- **Job:** sets the pressure at which a hydraulic pump cuts its own flow, by loading the spring behind the control valve's spool. A fitter turns it from outside with a spanner.
- **Valve body**, depths from its front face: thread M20 x 1.5, 18 mm deep; 18.5 mm bore to 20.5 mm; smooth 17.5 mm bore from 21.4 mm.
- **Spring:** 16.6 mm outside, 10.2 mm inside, to be kept central. Its outer end lies 34.5 mm deep at 160 bar, 37 mm at 210 bar and 27 mm at 12 bar. The screw must not go in past 210 bar.
- **Lock nut:** M20 x 1.5, 10 mm high, 30 mm across flats, on the front face.
- **Seal:** 14 x 2 mm nitrile O-ring in the smooth bore, against oil at up to 1 bar and 60 °C.
- **Load:** 640 N from the spring.
- **Room:** the machine's wall is 65 mm ahead of the front face.
- **Quantity:** 1,500 a year.

The spring's 640 N gives only 640 / 123 mm² = 5 MPa at the land's neck, the thinnest section that carries it. Free-cutting steel is therefore strong enough, and the screw is turned from bar, with a milled 13 mm hexagon.

- **Spring end:** a 9.5 mm spigot centres the spring with 0.35 mm a side.
- **Land:** at 17.44 mm it slides in the smooth bore and also passes through the nut and the body's thread. The groove starts 2 mm from the spring face, so at 12 bar its outer edge is 22.3 mm deep and the O-ring is still in the smooth bore.
- **Thread:** it starts 21 mm from the spring face. At 210 bar that is 16 mm deep, inside the body's 18 mm of thread.
- **Stop:** a 24 mm collar meets the lock nut at 210 bar. A 3 mm relief lets the nut run up to it, and a 30 mm ring spanner passes over it.

The thread alone wouldn't stop the screw outward; backed off past 12 bar, it would come right out. Before that, only 0.9 mm or 0.6 turn past 12 bar, the O-ring would leave the smooth bore and let out oil at up to 60 °C. The land therefore has a 12.5 mm neck, from 6.7 to 20.2 mm from the spring face, and a pin across the valve body is to stand in it. The neck's inner shoulder meets the pin 0.3 mm past 12 bar, while the groove's outer edge is still 0.6 mm inside the smooth bore. At 210 bar the neck's other end is 0.7 mm clear of the pin, so the collar stops the screw first.

The valve body's designer is asked for the pin: a 2.5 x 28 mm spring pin to ISO 8752, in a 2.5 mm hole right across the body, its middle 18.75 mm deep from the front face and 7.8 mm from the screw's axis. It goes in after the screw, and lies outside the O-ring, so it needs no seal. With 5 N m on the spanner and a friction of 0.1, the shoulder presses on it with about 2.3 kN; the pin bears 4.4 kN. At 10 N m, only 67 N on a 150 mm spanner, it would be 4.6 kN, so a hard pull can shear the pin. Until the body has the pin, nothing stops the screw outward.

At 12 bar the hexagon's end stands 57 - 27 = 30 mm ahead of the front face. The fitter's instructions must give this as the limit, forbid forcing the screw against the pin, and allow the pin to be driven out, or the screw to go further out, only with the pump stopped, cool and without pressure in its case.

The model, in FreeCAD:

```python
"""Adjusting screw. z = 0 is the face that the spring lies on; z points outward, to the hexagon."""

import math

import FreeCAD as App
import Part
from FreeCAD import Vector

PLAY = 0.03
BODY_L = 136
SPOOL_END = 57
CHAMBER_D = 17.5
BUTTON_T, SET_SPRING_L, SPIGOT = 3, 41.5, 9.5  # set to 160 bar; 29 bar a turn
SET_IN = 2.5
ADJUSTER_AT = SPOOL_END + BUTTON_T + SET_SPRING_L
ADJUSTER_THREAD = 20
ADJUSTER_LAND = 20
ADJUSTER_COLLAR = 24
ADJUSTER_HEX = 13
HEX_L = 8
NUT_H = 10


def section(points):
    """The half section (r, z) of a round piece."""
    corners = [Vector(r, 0, z) for r, z in points]
    return Part.Face(Part.makePolygon(corners + corners[:1]))


def relief(d, start, width, depth):
    """What a groove takes from a diameter."""
    ring = section([(d / 2 - depth, start), (d, start), (d, start + width), (d / 2 - depth, start + width)])
    return ring.revolve(Vector(0, 0, 0), Vector(0, 0, 1), 360)


RELIEF_W = 3
RELIEF_DEPTH = 1.1


def hexagon_end(across, start, length):
    radius = across / 2 / math.cos(math.pi / 6)
    corners = [Vector(radius * math.cos(i * math.pi / 3), radius * math.sin(i * math.pi / 3), start) for i in range(6)]
    hexagon = Part.Face(Part.makePolygon(corners + corners[:1])).extrude(Vector(0, 0, length))
    return Part.makeCylinder(across, length, Vector(0, 0, start)).cut(hexagon)


ADJUSTER_GROOVE = (2, 2.7, 1.6)  # from the land's end, width, depth
STOP_NECK = (6.7, 13.5, 2.5)  # likewise; a pin across the body is to stand in it and keep the screw from coming out
COLLAR_AT, HEX_BLANK = BODY_L + NUT_H + SET_IN - ADJUSTER_AT, 16
HEX_AT, ADJUSTER_L = COLLAR_AT + 2, COLLAR_AT + 2 + HEX_L
ADJUSTER_OUTLINE = [(SPIGOT / 2 - 0.5, -4), (SPIGOT / 2, -3.5), (SPIGOT / 2, 0), (CHAMBER_D / 2 - 0.5, 0), (CHAMBER_D / 2 - PLAY, 0.8), (CHAMBER_D / 2 - PLAY, ADJUSTER_LAND),
                    (ADJUSTER_THREAD / 2, ADJUSTER_LAND + 1), (ADJUSTER_THREAD / 2, COLLAR_AT), (ADJUSTER_COLLAR / 2, COLLAR_AT), (ADJUSTER_COLLAR / 2, HEX_AT),
                    (HEX_BLANK / 2, HEX_AT), (HEX_BLANK / 2, ADJUSTER_L)]

screw = section([(0, -4), *ADJUSTER_OUTLINE, (0, ADJUSTER_L)]).revolve(Vector(0, 0, 0), Vector(0, 0, 1), 360)
screw = screw.cut(relief(CHAMBER_D, *ADJUSTER_GROOVE))
screw = screw.cut(relief(CHAMBER_D, *STOP_NECK))
screw = screw.cut(relief(ADJUSTER_THREAD, COLLAR_AT - RELIEF_W, RELIEF_W, RELIEF_DEPTH))
screw = screw.cut(hexagon_end(ADJUSTER_HEX, HEX_AT, HEX_L))

result = screw.removeSplitter()
Part.show(result)
```
